This plate stands behind the two finger levers of a small hanging gripper. Datum: midway between the lever pivots, on the plate's front face; x right seen from the front, z up, mm.

- Lever pivots: x ±23.75, z 0. Steel sleeves 6 across end 2.5 behind the face, each with an M3 screw, whose head, 5.5 across and 3 high, stands on the plate's back.
- Follower pivots: x ±42.45, z −3.2. Sleeves 4.5 across pass through.
- Servo behind: axis x 16.2, z 40.6, body toward −x. Horn 19.2 across, 3 proud of the mounting face, ending 1 behind the datum. Tapping screws 2 across, 8.3 and 29 from the axis, ±10.25 in z. A rib 14 wide, 1.5 high stands on its face. Stall torque 2.94 N·m.
- Computer behind: M2.5 holes 58 x 23, centred x 0, z 8; 3 of air.
- M3 tie bolts: x −26 and 34.5, z 42.5. Above each, a deck rests on the plate's top edge at z 49.9.
- Openings: plugs 10 x 5 near (−31, 30) and 6 x 4.5 near (10, −6); ribbon 11.5 on edge at (−36.5, 8).
- Casing inside: x ±50 up to z 32, narrowing above to ±43 at z 49.9.
- Dry rooms; 150 a year.

The servo fixes the thickness. Its horn stands 3 mm proud and must end 1 mm behind the front face, so the plate is 4 mm thick.

I print it solid in PETG on its front face, with the computer's four posts upward. The sheet then lies in the layers, where the material is strongest. Printed holes are too rough to set pivot centres, so the pivots are drilled in a jig and the lever sleeves' seats milled 2.5 mm deep. The sleeves stand in them as stub axles while the levers go on.

A 1.7 mm deep pocket takes the servo's rib and helps to locate the case. Stall torque alone puts 2,940 / (4 × 14.6) = 50 N on each servo screw. A tab rises to z 55.5 for the upper two screws, whose heads are sunk 1.2 mm.

The posts are 4 mm high. One stepped window passes both the plugs and the ribbon; the smaller plug has its own.

The part in build123d (millimetres):

```python
"""Rear frame. The brief's datum lies at (0, 16, 124.5) here; y runs to the back."""

from math import cos, radians, sin
from build123d import *

M3_CLEAR = 3.4
M3_CLOSE = 3.2
M3_HEAD_ROOM = 6.2
M25_INSERT = 3.5
TAPPER_CLEAR = 2.4
INSERT_HOLE = 6
FIT = 0.2
LEAD_IN = 0.5
ROOT_SLEEVE_D, ROOT_SLEEVE_SUNK, SLEEVE_D, SLEEVE_PLAY = 6, 2.5, 4.5, 0.1
ROOT_BORE = ROOT_SLEEVE_D + SLEEVE_PLAY
WAIST = 159
ROOT_Z = 124.5
EAR = (18.7, -3.2)
FINGER_MODULE = 1.5
SECTOR_TEETH = 45
PINION_TEETH = 10
PINION_BEARING = 100.5
SYNC_MODULE = 2.5
SYNC_TEETH = 19
ROOT_X = SYNC_MODULE * SYNC_TEETH / 2
PINION_DISTANCE = FINGER_MODULE * (SECTOR_TEETH + PINION_TEETH) / 2
SERVO_L = 45.2
SERVO_NOSE = 10.1
SERVO_RISE = 1.5
SERVO_RISE_W = 14
SERVO_HOLES = [(x, y) for x in (8.3, 29) for y in (-10.25, 10.25)]
HORN_ROOM = 20
SERVO_SCREW_SUNK = 1.2
TAPPER_HEAD_ROOM = 4.2
REAR_Y = (16, 20)
FRAME_X = 49.5
FRAME_TOP = 174.4
PALM_Z = 112
SERVO_TAB_X = (-18, 28.5)
SERVO_TAB_TOP = 180
FILM_WINDOW = (10, 118.5)
RIBBON_X = -36.5
RIBBON_SLOT = 4.2
RIBBON_FLOOR = 125.3
CABLE_WINDOW_X, CABLE_WINDOW_Z = (-40, -21.5), (149.5, 160)
DECK_BOLTS = [(-26, 167), (34.5, 167)]
BOLT_SEAT_Y = 18.8
PI_HOLES = (58, 23)
PI_Y = 24
PI_Z = 132.5


def polar(r, angle, centre=(0, 0)):
    return (centre[0] + r * cos(radians(angle)), centre[1] + r * sin(radians(angle)))


def across(y):
    """The x-z plane at y; it extrudes toward -y."""
    return Plane.XZ.offset(-y)


def facing(point, way):
    """The place of a fastener whose head looks that way."""
    return Plane(point, z_dir=way).location


FRONT = (0, -1, 0)
BACK = (0, 1, 0)
SIDES = (1, -1)
INNER_ROOTS = [(s * ROOT_X, ROOT_Z) for s in SIDES]
OUTER_ROOTS = [(s * (ROOT_X + EAR[0]), ROOT_Z + EAR[1]) for s in SIDES]
PINION_AT = polar(PINION_DISTANCE, PINION_BEARING, (ROOT_X, ROOT_Z))
BOARD_HOLES = [(x * PI_HOLES[0] / 2, y * PI_HOLES[1] / 2) for y in (-1, 1) for x in SIDES]
BOARD_POSTS = [(x, PI_Z + y) for x, y in BOARD_HOLES]
FINGER_SERVO = Plane((PINION_AT[0], REAR_Y[1], PINION_AT[1]), x_dir=(-1, 0, 0), z_dir=FRONT)


def frame_outline(*heel):
    """The plate's outline, with these corners between its bottom edge and its flank."""
    with BuildSketch() as face:
        Polygon((0, PALM_Z), (30, PALM_Z), *heel, (heel[-1][0], WAIST - 3), (41.5, FRAME_TOP), (0, FRAME_TOP), align=None)
        fillet([v for v in face.vertices() if v.X > 1 and v.Y < FRAME_TOP - 1], 4)
        mirror(about=Plane.YZ)
        with BuildSketch(mode=Mode.SUBTRACT) as window:  # passes the leads with their plugs, and below them the camera's ribbon on edge
            (left, right), (low, high), (near, far) = CABLE_WINDOW_X, CABLE_WINDOW_Z, (RIBBON_X + s * RIBBON_SLOT / 2 for s in SIDES)
            Polygon((far, RIBBON_FLOOR), (near, RIBBON_FLOOR), (near, low), (right, low), (right, high), (left, high), (left, low), align=None)
            fillet(window.vertices(), 1.8)
        with Locations(*INNER_ROOTS):
            Circle(M3_CLOSE / 2, mode=Mode.SUBTRACT)
        with Locations(*DECK_BOLTS):
            Circle(M3_CLEAR / 2, mode=Mode.SUBTRACT)
    return face.sketch


def servo_window():
    """Room for a servo's horn and the raised middle of its case."""
    with BuildSketch() as face:
        Circle(HORN_ROOM / 2)
        Rectangle(SERVO_L - SERVO_NOSE - 2 + FIT, SERVO_RISE_W + 2 * FIT, align=(Align.MIN, Align.CENTER))
    return face.sketch


thick = REAR_Y[1] - REAR_Y[0]
with BuildPart() as part:
    with BuildSketch(across(REAR_Y[1])):
        add(frame_outline((45.5, PALM_Z - 1), (FRAME_X - LEAD_IN, PALM_Z + 3)))
        with Locations((sum(SERVO_TAB_X) / 2, FRAME_TOP)):  # tab for the finger servo's upper screws
            RectangleRounded(SERVO_TAB_X[1] - SERVO_TAB_X[0], 2 * (SERVO_TAB_TOP - FRAME_TOP), 3)
        with Locations(FILM_WINDOW):  # passes the pressure film's lead with its plug
            RectangleRounded(9, 7, 2, mode=Mode.SUBTRACT)
    extrude(amount=thick)
    with BuildSketch(FINGER_SERVO):  # the raised middle of the servo's case keys into this pocket
        add(servo_window())
    extrude(amount=SERVO_RISE + FIT, mode=Mode.SUBTRACT)
    with Locations(FINGER_SERVO):
        Hole(HORN_ROOM / 2)
        with Locations(*[(x, y, thick) for x, y in SERVO_HOLES]):
            CounterBoreHole(TAPPER_CLEAR / 2, TAPPER_HEAD_ROOM / 2, SERVO_SCREW_SUNK)
    with BuildSketch(across(PI_Y)):  # board posts
        with Locations(*BOARD_POSTS):
            Circle(3.5)
        with Locations(*INNER_ROOTS):
            Circle(M3_HEAD_ROOM / 2, mode=Mode.SUBTRACT)
    extrude(amount=PI_Y - REAR_Y[1])
    with Locations(*[facing((x, PI_Y, z), BACK) for x, z in BOARD_POSTS]):
        Hole(M25_INSERT / 2, INSERT_HOLE)
    with Locations(*[facing((x, REAR_Y[0], z), FRONT) for x, z in INNER_ROOTS]):  # the root sleeves stand in these seats as stub axles
        CounterSinkHole(ROOT_BORE / 2, ROOT_BORE / 2 + 0.3, ROOT_SLEEVE_SUNK)
    with Locations(*[facing((x, REAR_Y[1], z), BACK) for x, z in OUTER_ROOTS]):
        CounterSinkHole(SLEEVE_D / 2, SLEEVE_D / 2 + 0.3)
    with Locations(*[facing((x, REAR_Y[1], z), BACK) for x, z in DECK_BOLTS]):
        Hole(M3_HEAD_ROOM / 2, REAR_Y[1] - BOLT_SEAT_Y)

result = part.part
```
